When a robot joint loses power, a sprung pin drops beside its motor shaft and must catch a toothed wheel there. The wheel is clamped between two friction washers that turn with the shaft, so that it slips under shock.

- Datum: the shaft's axis, and the face of the lower washer.
- The shaft is Ø23.9 here and only centres the wheel.
- The washers are Ø40 outside, and both need a full flat face to rub on.
- The pin is Ø5, at a radius of 27. Drawn in, its tip is 3 mm above the datum; dropped, 0.5 mm below it.
- The shaft may turn by at most 70° before it is caught.
- The clutch slips at up to 6 Nm.
- Free room: Ø80.
- 900 a year, in a dry space.

Five catches would leave 72° between them, so I take six, 60° apart. Each spoke is 6 mm wide and reaches a radius of 30 mm, past the pin's outer edge at 29.5. The hub is Ø42: it backs the washers fully and stays 3.5 mm clear of the pin.

At 2 mm thick, the wheel lies 1 mm below the drawn-in pin, and the dropped pin passes right through it. Slipping at 6 Nm, the pin pushes with 222 N. At the spoke's root, 6 mm inward, that bends it with 111 MPa.

The edges take the pin's blows and the faces rub on the washers, so I choose wear steel of 450 HB, which is already hard as sheet and needs no heat treatment that could warp it. It is laser cut, and only the 24 mm bore is reamed, with a small lead-in on one side. Corners are rounded by 1.5 mm, at the spokes' roots too.

The model, in CadQuery:

```python
"""Arm brake star."""

import cadquery as cq

LEAD = 0.5  # lead-in, on the bore's diameter: the chamfer is 0.25 wide
STAR, STAR_SPOKES = 2, 6
SOLENOID_ANGLE = 240
ARM_SHAFT = dict(tail=24, pin=27)

shaft = ARM_SHAFT

star = (
    cq.Workplane("XY")
    .transformed(rotate=(0, 0, SOLENOID_ANGLE + 180 / STAR_SPOKES))
    .circle(shaft["pin"] - 6)
    .extrude(STAR)
    .polarArray(shaft["pin"] - 4, 0, 360, STAR_SPOKES)
    .rect(14, 6)
    .extrude(STAR)
    .edges("|Z")
    .fillet(1.5)
    .faces("<Z")
    .workplane(origin=(0, 0, 0))
    .cskHole(shaft["tail"], shaft["tail"] + LEAD, 90)
)

result = star
```
